The deck of a quadcopter joins four 26 mm wide arms, clamped under it at 45 degrees, to the posts, boards and camera above; from the hub's centre, nose toward −x, M5 bolts pass at (±47.4, ±42.4), M3 screws from below need a thread at (±10, ±26), and M3 posts stand at (−111.5, ±20.5), (±37.5, ±22.5) and (145, ±19). Boards need threaded M3 places on a 30.5 mm square at x = 0, clear holes on 30.5 mm (M3) and 20 mm (M2) squares at x = 93 and on a 25.5 mm (M2) square at x = −73.5, and two 2.5 mm camera plates at y = ±13.75 drop in tabs from x = −121 to −108. Each arm pushes up with 236 N at 13.5 mm beyond its bolt, a receiver pocket slopes down past the tail near the centre line, and 600 are made a year.

Deck and arm lobes are one piece of 2.5 mm carbon-epoxy sheet, which saves a joint where the arm load enters. The plies run in all directions because the lobes pull at 45 degrees to the deck. Beside the bolt hole, 236 × 13.5 / (20.7 × 2.5² / 6) gives at most 148 MPa.

The plate is routed, 275.5 mm long. Sheet this thin gives too little thread for M3, so the eight threaded places are 4.25 mm holes for knurled press nuts. Post holes are 3.2 mm.

The camera slots have 0.05 mm of play a side, relieved corners so that square tabs seat, and a 0.4 mm lead-in on top. At the tail the edge steps forward by 4 mm in the middle; a straight edge would meet the receiver pocket. Narrow openings are cut at nose and tail.

The part in CadQuery (millimetres):

```python
"""Bottom plate. The long deck, with a lobe over each arm root."""

import math
import cadquery as cq

PLATE_T = 2.5  # bottom, top and camera plates
M2_CLEAR = 2.2
M3_CLEAR = 3.2
M5_CLEAR = 5.3
PRESS_NUT_HOLE = 4.25  # a KF2-M3 broaching nut wants 4.22 to 4.3
PLATE_CORNER_R = 1.25
OPENING_CORNER_R = 1.1
LEAD_IN = 0.4  # round the mouths of the camera slots
ARM_ANGLE = 45
ARM_START = 5  # where an arm's centre line crosses the body's
ARM_W = 26
FLARE_AT = 56  # along the arm: arm and plates widen from here to the waist
BOLT_AT = 60
ARM_COS, ARM_SIN = math.cos(math.radians(ARM_ANGLE)), math.sin(math.radians(ARM_ANGLE))
WAIST = (2.5, 34)  # between the two arms of one side
NOSE_POST, MIDDLE_POST, TAIL_POST = (-111.5, 20.5), (37.5, 22.5), (145, 19)
WAIST_SCREW = (10, 26)
STACK_PITCH = 30.5  # the 30.5 x 30.5 M3 board standard
FRONT_PITCH = 25.5  # the 25.5 x 25.5 M2 board standard
SMALL_PITCH = 20  # the 20 x 20 M2 board standard
FRONT_BAY_X, REAR_BAY_X = -73.5, 93
LOBE_END, LOBE_HOLLOW, LOBE_FLAT = 73.5, 2, 13
BOTTOM_SIDE = 22  # where the lobes leave the long plate
BOTTOM_NOSE = [
    (-117, 5.5), (-125, 11), (-125, 20.5), (-114, 26), (-109, 26), (-101, 19),
    (-95, 19), (-92, 21), (-88.5, 21), (-86, 18.5), (-60.5, 18.5), (-58.5, 20.5),
]
BOTTOM_TAIL = [(77, BOTTOM_SIDE), (80, 18.5), (105, 18.5), (110, 24), (148, 24), (150.5, 21.5), (150.5, 10), (146.5, 6)]
BOTTOM_NOSE_SLOT = [(-46.5, 2), (-48.5, 6), (-85.5, 6), (-89, 8.5), (-91, 6.5), (-86.5, 2)]
BOTTOM_TAIL_SLOT = [(76, 2.5), (101, 2.5), (104, 5), (101, 7.5), (81, 7.5)]
CAMERA_W, CAMERA_SPACER = 19, 3  # the 19 mm micro camera standard, with a stock 3 mm spacer between the camera and each camera plate
CAMERA_PLATE_Y = CAMERA_W / 2 + CAMERA_SPACER + PLATE_T / 2
LOWER_TAB = (-121, -108)
TAB_PLAY = 0.05
SLOT_RELIEF_D = 2


def on_arm(along, across=0):
    """The plan point of a place on the rear right arm; across is positive toward the waist."""
    return (ARM_START + along * ARM_COS - across * ARM_SIN, along * ARM_SIN + across * ARM_COS)


def pair(point):
    """Left and right."""
    return [(point[0], -point[1]), point]


def four(point):
    """Front left, front right, rear left, rear right."""
    return pair((-point[0], point[1])) + pair(point)


def fore(points):
    """The same run of an outline on the nose side."""
    return [(-x, y) for x, y in reversed(points)]


def left(points):
    """The same run of an outline on the left side."""
    return [(x, -y) for x, y in reversed(points)]


def rounded(points, radius):
    """A polygon with every corner rounded."""
    return cq.Sketch().polygon(points + points[:1]).vertices().fillet(radius)


def tab_slots(tab):
    """The slots for one tab of each camera plate, relieved at the corners."""
    length, width = tab[1] - tab[0] + 2 * TAB_PLAY, PLATE_T + 2 * TAB_PLAY
    middle, reach = sum(tab) / 2, (length - SLOT_RELIEF_D) / 2
    return (
        cq.Workplane("XY")
        .pushPoints(pair((middle, CAMERA_PLATE_Y)))
        .rect(length, width)
        .extrude(PLATE_T)
        .pushPoints(pair((middle - reach, CAMERA_PLATE_Y)) + pair((middle + reach, CAMERA_PLATE_Y)))
        .slot2D(width + SLOT_RELIEF_D, SLOT_RELIEF_D, 90)
        .extrude(PLATE_T)
    )


def slot_lead_ins(tab):
    """What a 90 degree cutter takes from the mouths of those slots, in the top of the plate."""
    width = PLATE_T + 2 * TAB_PLAY
    return (
        cq.Workplane("XY", origin=(0, 0, PLATE_T))
        .pushPoints(pair((sum(tab) / 2, CAMERA_PLATE_Y)))
        .slot2D(tab[1] - tab[0] + 2 * (TAB_PLAY + LEAD_IN), width + 2 * LEAD_IN)
        .extrude(-2 * LEAD_IN, taper=45)
    )


BOLT = on_arm(BOLT_AT)
FLARE = on_arm(FLARE_AT, ARM_W / 2)
STACK = (STACK_PITCH / 2, STACK_PITCH / 2)
END_POSTS = pair(NOSE_POST) + pair(TAIL_POST)
POSTS = four(MIDDLE_POST) + END_POSTS

side, hollow = ARM_W / 2, LOBE_END - LOBE_HOLLOW
lobe_start = (BOTTOM_SIDE + side * ARM_COS) / ARM_SIN
lobe = [WAIST, FLARE, on_arm(LOBE_END, side), on_arm(hollow, LOBE_FLAT / 2), on_arm(hollow, -LOBE_FLAT / 2), on_arm(LOBE_END, -side), on_arm(lobe_start, -side)]
half = BOTTOM_NOSE + fore(lobe) + lobe + BOTTOM_TAIL

plate = cq.Workplane("XY").placeSketch(rounded(half + left(half), PLATE_CORNER_R)).extrude(PLATE_T)
for slot in (BOTTOM_NOSE_SLOT, left(BOTTOM_NOSE_SLOT), BOTTOM_TAIL_SLOT, left(BOTTOM_TAIL_SLOT)):
    plate = plate.cut(cq.Workplane("XY").placeSketch(rounded(slot, OPENING_CORNER_R)).extrude(PLATE_T))
plate = plate.cut(tab_slots(LOWER_TAB)).cut(slot_lead_ins(LOWER_TAB))

plate = (
    plate.faces(">Z")
    .workplane(origin=(0, 0, 0))
    .pushPoints(four(BOLT))
    .hole(M5_CLEAR)
    .pushPoints(POSTS)
    .hole(M3_CLEAR)
    .pushPoints(four(STACK) + four(WAIST_SCREW))
    .hole(PRESS_NUT_HOLE)
)
for x, pitch, d in ((FRONT_BAY_X, FRONT_PITCH, M2_CLEAR), (REAR_BAY_X, SMALL_PITCH, M2_CLEAR), (REAR_BAY_X, STACK_PITCH, M3_CLEAR)):
    plate = plate.moveTo(x, 0).rect(pitch, pitch, forConstruction=True).vertices().hole(d)

result = plate
```
